This post stands between a floor member and the pan rail of a plasma cutting table, whose facing surfaces are 350 mm apart; the rail is 40 mm wide. It carries 600 N. Thin side panels are fixed to its inner face with 4.8 mm tapping screws, 47 and 307 mm above its foot on the centre line. A panel's edge lies 38.5 mm beyond that line, the next panel starts 45 mm further on, and the next post's centre line is 122 mm away. Sparks should not fly out between panels. Yearly need: 640.

The load alone would allow a much smaller section: 600 N on about 580 mm² is 1 N/mm². The gap between the panels decides the width.

I take 120 x 30 x 2 mild steel tube with the 120 mm side along the table. Two neighbouring posts at 122 mm centres then leave only 2 mm between them, and together they cover the other 43 of the 45 mm between the panels. That 2 mm slot is open right through, and fine sparks can still fly out of it, so the posts alone miss this need. I therefore ask the designer of the welded frame for a 30 x 2 mm steel strip, 348 mm long, on each such pair, tacked over the slot on the posts' outer faces before their ends are welded. The tubes' 4 mm corners widen the slot to 10 mm at those faces, so the strip laps 10 mm onto the flat of each post. It stops 1 mm short of the rail and of the floor member, so that it can't hold them off the posts, and the end welds run across it and close those gaps. The strip is a piece of the frame, so the model below is the post alone.

Across the table the tube is 30 mm, which leaves 5 mm of the 40 mm rail on each side for a fillet weld, or 3 mm where the strip stands. The post is sawn to 350 mm. The two 3.8 mm pilot holes are drilled after welding, so that they line up from post to post, and the screws cut their own threads in the 2 mm wall.

The part in CadQuery (millimetres):

```python
"""Post. The origin is at its middle: the foot is at z = -175, and the inner face, which takes the panels, at x = -15."""

import cadquery as cq

SIDES = (-1, 1)  # the lower and the upper screw hole
STRINGER_TOP = 155
PAN_Z = 665
PAN_RAIL_W = 120
SILL_W = 40
SILL_TOP = STRINGER_TOP + SILL_W
POST_W = 30
POST_H = 120
POST_WALL = 2
POST_LENGTH = PAN_Z - PAN_RAIL_W - SILL_TOP
PANEL_Z = 372
PANEL_SCREWS = 260
PANEL_PILOT = 3.8

POST_HOLES = [(0, PANEL_Z - SILL_TOP - POST_LENGTH / 2 + s * PANEL_SCREWS / 2) for s in SIDES]

bore = (
    cq.Workplane("XY")
    .box(POST_W - 2 * POST_WALL, POST_H - 2 * POST_WALL, POST_LENGTH)
    .edges("|Z")
    .fillet(POST_WALL)
)

drills = (
    cq.Workplane("YZ", origin=(-POST_W / 2, 0, 0))
    .pushPoints(POST_HOLES)
    .circle(PANEL_PILOT / 2)
    .extrude(POST_WALL + 0.5)
)

result = (
    cq.Workplane("XY")
    .box(POST_W, POST_H, POST_LENGTH)
    .edges("|Z")
    .fillet(2 * POST_WALL)
    .cut(bore)
    .cut(drills)
)
```
